A child swaps this battery pack on a flying toy, with two fingers and no tools. The part is the lower half of its case, joined for good to an upper half of 23 by 54 mm. Measure from the front face, the middle and the joint plane. The cell, 20 by 42 mm, starts 10.5 mm back and reaches 3.5 mm below the joint; leave it some air.

A connector 6 mm wide and 4 mm high sits in the front wall, centred on the joint and 6.5 mm left of the middle as seen from ahead. Its flange reaches 3 mm to one side of the joint and 4 mm to the other, and the short end must point down. The craft offers four lips, 3.1 mm below the joint and 11.7 mm from the middle, at 7.2 to 11.1 mm and 32.8 to 36.7 mm back. The pack slides 4 mm forward onto them. A square catch on each side faces forward at 49.15 mm back, 14.5 mm from the middle. The craft's side walls stand 12.7 mm from the middle at the front lips, 14.5 mm at the rear ones and 15.4 mm just ahead of the catches. The pack weighs 18 g; 100,000 a year, plus spares.

Lips and catches lie just below the joint, so this half carries all the hooks and latches, and the upper half stays a plain lid. ABS suits both the springing arms and an ultrasonic weld, and injection moulding forms everything in one pull.

The shell is 5.5 mm deep with 1.2 mm sides and a 1 mm floor, which leaves 1 mm of air under the cell. A tongue 0.5 mm wide on the rim locates the upper half, and a 0.25 mm ridge on it melts in the weld.

Each latch is an arm 1.2 mm thick and 3 mm high whose root serves as the rear hook. Its barb overlaps the catch by 0.7 mm. Less than 1 N on the ribbed pad frees it, at about 16 MPa in the root, and the case's side stops the arm after 1.6 mm. A small post inside the front wall ends 3.1 mm below the joint, so only the flange's short end fits over it.

The model, in FreeCAD:

```python
"""Lower battery shell. Its front faces -y and lies at y = -25; x = 0 is the middle and z = 0 the joint plane."""

import math
import FreeCAD as App
import Part
from FreeCAD import Vector

WALL, DRAFT, CORE_DRAFT, ROOT_R, PLAY = 1, 1, 0.6, 0.3, 0.2
CELL_SIZE, CELL_Y = (20, 42, 8), 6.5  # 802040 pouch cell, 2 mm longer for its protection circuit; 1 mm of air lies under it
PACK_W, PACK_FRONT, PACK_REAR, PACK_H, PACK_R, PACK_WALL = 23, -25, 29, 11, 1.8, 1.2
CELL_FRONT = CELL_Y - CELL_SIZE[1] / 2
TONGUE_W, TONGUE_H, RIDGE_W, RIDGE_H = 0.5, 0.4, 0.4, 0.25  # the weld's step, and the energy director on it
HOOK_Y = -15.6
HOOK_L = 3.4
HOOK_OUT = 1
HOOK_H = 3
LATCH_Y, LATCH_GAP, LATCH_T, LATCH_END = 10, 1.6, 1.2, 30.5  # a latch arm on each side; its root is the rear hook
BARB_Y = 24
BARB = 0.9
BARB_L = 2
PRESS_L = 4
LATCH_X = PACK_W / 2 + LATCH_GAP + LATCH_T
PLUG_X = -6.5  # off the middle: upside down, the module meets the pins with its blind wall
PLUG_SIZE = (6, 5, 4)
PLUG_FLANGE = (6, 0.9, 7)
FLANGE_DROP = 3
NICK_R = 0.005  # a nearly sharp inner corner, which the draft opens into a cone


def slope(angle):
    return math.tan(math.radians(angle))


def outline(corners, z, inset=0):
    """A wire at height z through counterclockwise corners (x, y), each rounded by its third number if it has one, and moved inward by inset."""
    bends = []
    for i, (x, y, *rounding) in enumerate(corners):
        here = Vector(x, y, z)
        before = Vector(*corners[i - 1][:2], z)
        after = Vector(*corners[(i + 1) % len(corners)][:2], z)
        u, v = (here - before).normalize(), (after - here).normalize()
        turn = math.atan2(u.cross(v).z, u.dot(v))
        tip = here + (v - u) * (inset / math.sin(turn))
        radius = rounding[0] - math.copysign(inset, turn) if rounding else 0
        reach = radius * math.tan(abs(turn) / 2)
        middle = tip + (v - u).normalize() * (radius / math.cos(turn / 2) - radius)
        bends.append((tip - u * reach, middle, tip + v * reach, radius))
    edges = []
    for i, (start, middle, end, radius) in enumerate(bends):
        edges.append(Part.LineSegment(bends[i - 1][2], start).toShape())
        if radius:
            edges.append(Part.Arc(start, middle, end).toShape())
    return Part.Wire(edges)


def and_mirrored(shape):
    return [shape, shape.mirror(Vector(0, 0, 0), Vector(1, 0, 0))]


def oblong(x0, x1, y0, y1, radius=0):
    return [(x, y, radius) if radius else (x, y) for x, y in ((x0, y0), (x1, y0), (x1, y1), (x0, y1))]


def centred(x, y, width, length):
    return oblong(x - width / 2, x + width / 2, y - length / 2, y + length / 2)


def drafted(corners, z0, z1, draft=DRAFT):
    """The outline at z0, drawn up or down to z1 and narrowing on its way."""
    return Part.makeLoft([outline(corners, z0), outline(corners, z1, abs(z1 - z0) * slope(draft))], True, True)


def peg(x, y, d, z0, z1, draft=DRAFT):
    """A round of diameter d at z0 that narrows toward z1."""
    high = abs(z1 - z0)
    return Part.makeCone(d / 2, d / 2 - high * slope(draft), high, Vector(x, y, z0), Vector(0, 0, z1 - z0))


def rounded(solid, radius):
    """The solid with the edges of its bottom face rounded."""
    bottom = min(solid.Faces, key=lambda face: face.CenterOfMass.z)
    return solid.makeFillet(radius, bottom.Edges)


def pack_plan(inset=0):
    return oblong(inset - PACK_W / 2, PACK_W / 2 - inset, PACK_FRONT + inset, PACK_REAR - inset, PACK_R - inset)


def plug_window():
    wide, _, high = PLUG_SIZE
    return drafted(centred(PLUG_X, PACK_FRONT, wide + 0.2, 2 * PACK_WALL + 0.3), 1.2, -(high / 2 + 0.1))


def half_shell():
    """The half of the module's case below its seam at z = 0. One rib holds the plug's flange, and another keeps the cell off its leads."""
    depth, inside = -PACK_H / 2, WALL - PACK_H / 2
    behind = PACK_FRONT + PACK_WALL + PLUG_FLANGE[1] + PLAY
    room = rounded(drafted(pack_plan(PACK_WALL), 0, inside), ROOT_R)
    shell = rounded(drafted(pack_plan(), 0, depth), WALL).cut(room)
    ribs = [
        drafted(centred(PLUG_X, behind + PACK_WALL / 2, PLUG_SIZE[0], PACK_WALL), inside, -PLUG_SIZE[2] / 2),
        drafted(centred(0, CELL_FRONT - PLAY - PACK_WALL / 2, CELL_SIZE[0] / 2, PACK_WALL), inside, -PLUG_SIZE[2] / 2),
    ]
    return shell.fuse(ribs).removeSplitter()


def weld_tongue():
    """It locates the shells on each other. The ridge on its top melts in the weld, until the rims meet."""
    middle = PACK_WALL - TONGUE_W / 2
    profile = [(TONGUE_W / 2, 0), (RIDGE_W / 2, TONGUE_H), (0.02, TONGUE_H + RIDGE_H)]
    outer = Part.makeLoft([outline(pack_plan(middle - x), z) for x, z in profile], True, True)
    inner = Part.makeLoft([outline(pack_plan(middle + x), z) for x, z in profile], True, True)
    return outer.cut(inner)


def latch():
    """An arm with a square barb and a ribbed pad. A pinch of 1 N on both pads frees the module; the case's wall stops them."""
    side, root, inner, pad = PACK_W / 2, LATCH_Y - HOOK_L / 2, LATCH_X - LATCH_T, LATCH_END - PRESS_L
    arm = drafted([(side - 0.5, root), (LATCH_X, root), (LATCH_X, BARB_Y - BARB_L, NICK_R), (LATCH_X + BARB, BARB_Y - 0.4), (LATCH_X + BARB, BARB_Y), (LATCH_X, BARB_Y, NICK_R),
                   (LATCH_X, LATCH_END), (inner, LATCH_END), (inner, root + HOOK_L, 0.6), (side - 0.5, root + HOOK_L)], 0, -HOOK_H, CORE_DRAFT)
    pegs = [peg(LATCH_X, pad + PRESS_L / 2 + i * PRESS_L / 3, 1, 0, -HOOK_H, CORE_DRAFT) for i in (-1, 0, 1)]
    return arm.fuse(pegs).removeSplitter()


side = PACK_W / 2
part = half_shell().fuse(weld_tongue())
part = part.fuse(and_mirrored(drafted(oblong(side - 0.5, side + HOOK_OUT, HOOK_Y - HOOK_L / 2, HOOK_Y + HOOK_L / 2), 0, -HOOK_H)))
part = part.fuse(and_mirrored(latch()))
part = part.fuse(drafted(centred(PLUG_X, PACK_FRONT + PACK_WALL + 0.6, WALL, 2), WALL - PACK_H / 2, -FLANGE_DROP - 0.1))  # only the short end of the plug's flange fits over it
part = part.removeSplitter().cut(plug_window())

result = part.removeSplitter()
Part.show(result)
```
